A robot's 43 mm wheel hangs on this shaft, which also carries two gears of its gearbox. From the rear face of the gearbox's middle plate, the plate has a 0.83 mm bearing hole up to 0.8 mm; a free-spinning gear with a 1.23 mm bore lies from 0.85 to 2.9; a fixed gear with a 2 mm bore lies from 3.0 to 4.8; and a bush with a 3 mm bore lies from 4.85 to 6.6. The customer's wheels need a 3 mm D end, 2.5 over the flat, that ends at 15.9. The wheel puts 3 N on it at 14.9 and is pushed on with about 40 N, the fixed gear passes 0.17 N m and pushes sideways with 64 N, and 200,000 are made a year.

All the bearings must run true to each other, so every diameter is turned in one chucking, largest at the wheel and smallest at the pilot. The steel is 420 stainless, hardened, and ground where it runs.

- Pilot 0.8 mm and journal 1.2 mm, each with 0.03 mm clearance in its mate.
- A plain guide of 1.99 mm, then a straight knurl of 2.03, which lead and then lock the fixed gear.
- 2.97 mm from there to the tip, with a flat 8.8 mm long.

The journal is the weak section. The gear and wheel loads put 27 N on the pilot, 2.6 mm away: 27 × 2.6/0.17 = 410 MPa, far below what the hardened steel bears. Pushing a wheel on loads the step behind the pilot, 40/0.41 = 98 MPa on the plate.

The model, in FreeCAD:

```python
"""Output shaft."""

import FreeCAD as App
import Part
from FreeCAD import Vector

PRESS = 0.03
FINE_PRESS = 0.02
RUN, LOCATE = 0.03, 0.01  # clearance of the bearings, and of the pilots that set the gears' centres
PLAY = 0.05  # other clearances, and end play
BREAK, EDGE, LEAD_IN = 0.05, 0.1, 0.3  # chamfers beside narrow seats, on small ends and bores, and where larger pieces go together
PLATE_T = 0.8
GEARBOX_L, MIDDLE_AT = 9, 3.1
PIN_D = 0.6
SHAFT_D, SHAFT_FLAT, SHAFT_OUT, FLAT_L = 3, 2.5, 10, 8.8  # N20 output: 3 mm D shaft, 10 out of the front plate
PILOT_D, JOURNAL_D, KNURL_D, GUIDE_L = 0.8, 1.2, 2, 0.5  # a plain guide centres the output gear before the knurl bites
ROTOR_SHAFT_D = 1
GEARS = {  # bore, then each ring of teeth: count, profile shift, tip diameter, diameter at which the root's round begins, from, to
    "Motor pinion": (ROTOR_SHAFT_D - FINE_PRESS, (12, 0.5, 2.22, 1.66, 1, 2.3)),
    "First gear": (PIN_D + RUN, (35, -0.05, 5.6, 5.04, 1.1, 1.8), (11, 0.4, 2.04, 1.47, 1.8, 5.1)),
    "Second gear": (JOURNAL_D + RUN, (37, -0.4, 5.8, 5.25, 4.2, 4.8), (13, 0.4, 2.35, 1.8, 4.8, 6)),
    "Third gear": (PIN_D + RUN, (35, -0.4, 5.48, 4.94, 5.1, 5.9), (10, 0.45, 1.9, 1.37, 5.9, 8.15)),
    "Output gear": (KNURL_D, (38, -0.45, 5.92, 5.39, 6.1, 7.9)),
}


def turned(outline):
    """A turned body from its outline of (radius, z)."""
    points = [Vector(r, 0, z) for r, z in outline]
    profile = Part.Face(Part.makePolygon(points + points[:1]))
    return profile.revolve(Vector(0, 0, 0), Vector(0, 0, 1), 360)


def gear_at(name):
    return GEARS[name][1][-2]


def gear_end(name):
    return GEARS[name][-1][-1]


SHAFT_L = GEARBOX_L + SHAFT_OUT - MIDDLE_AT
SHAFT_STEPS = [  # diameter, where it ends, and the chamfer at which it starts
    (PILOT_D, PLATE_T + PLAY, EDGE),
    (JOURNAL_D, gear_at("Output gear") - MIDDLE_AT, BREAK),
    (KNURL_D - LOCATE, gear_at("Output gear") - MIDDLE_AT + GUIDE_L, EDGE),
    (KNURL_D + PRESS, gear_end("Output gear") - MIDDLE_AT, 0),  # the crests of a straight knurl
    (SHAFT_D - RUN, SHAFT_L, 0),
]

outline, start = [(0, 0)], 0
for d, end, lead in SHAFT_STEPS:
    outline += [(d / 2 - lead, start)] * bool(lead) + [(d / 2, start + lead), (d / 2, end)]
    start = end
shaft = turned([*outline, (0, SHAFT_L)])
shaft = shaft.makeChamfer(LEAD_IN, [e for e in shaft.Edges if e.BoundBox.ZMin > SHAFT_L - 0.01])
flat = Part.makeBox(SHAFT_D, SHAFT_D, FLAT_L, Vector(-SHAFT_D / 2, SHAFT_FLAT - SHAFT_D / 2, SHAFT_L - FLAT_L))

result = shaft.cut(flat)
Part.show(result)
```
